Two of these sit in the brake of every joint of a robot arm, one on each side of a hardened steel star. When the brake catches the star, the shaft must still be able to slip, dry, at 0.4 N m in the largest joint.

The shaft is 14 mm with a flat 6.4 mm from its axis, and the washer has to turn with it. The star's middle is a disc of 23 mm with a 14.2 mm bore. Wave springs, 20 mm across, press on the upper washer with 96 N. A 21 mm seat backs the lower one. The brake's pin passes 14.5 mm from the axis. No grease gets here, and nobody will service it. That makes 720 a year.

The slip torque comes from two faces under 96 N at a mean radius of 9 mm, so the friction needed is 0.4 / (2 × 96 × 0.009) = 0.23. Dry phosphor bronze on hardened steel lies near that and doesn't seize, which matters where nobody greases. The exact torque is to be set on the bench.

The washer is 22 mm across. It covers both the springs and the seat, so neither edge digs in, and stays 3.5 mm clear of the pin. Pressure on its 222 mm² is only 0.43 MPa.

It is a flat blank 0.5 mm thick, cut by laser. The bore is round with one flat, 0.1 mm clear of the shaft all round. The flat makes it turn with the shaft, while the play lets it slide along and lie flat on the star. Tumbling takes off the burr, which would otherwise hold the faces apart.

CAD program (OpenSCAD, mm):

```openscad
// Brake washer.

$fn = 96;

SHAFT_END = 14;
SHAFT_FLAT = 6.4;
BRAKE_WASHER = [22, 0.5];
PRESS = 0.02;

eps = 0.01;

// Fits the rotor shaft's ends, with this much more play on the radius.
module flatted_bore(play) {
    difference() {
        circle(SHAFT_END / 2 + play);
        translate([SHAFT_FLAT + max(play, PRESS), -SHAFT_END / 2])
            square([2, SHAFT_END]);
    }
}

module brake_washer() {
    linear_extrude(BRAKE_WASHER[1])
        difference() {
            circle(BRAKE_WASHER[0] / 2);
            flatted_bore(0.1);
        }
}

brake_washer();
```
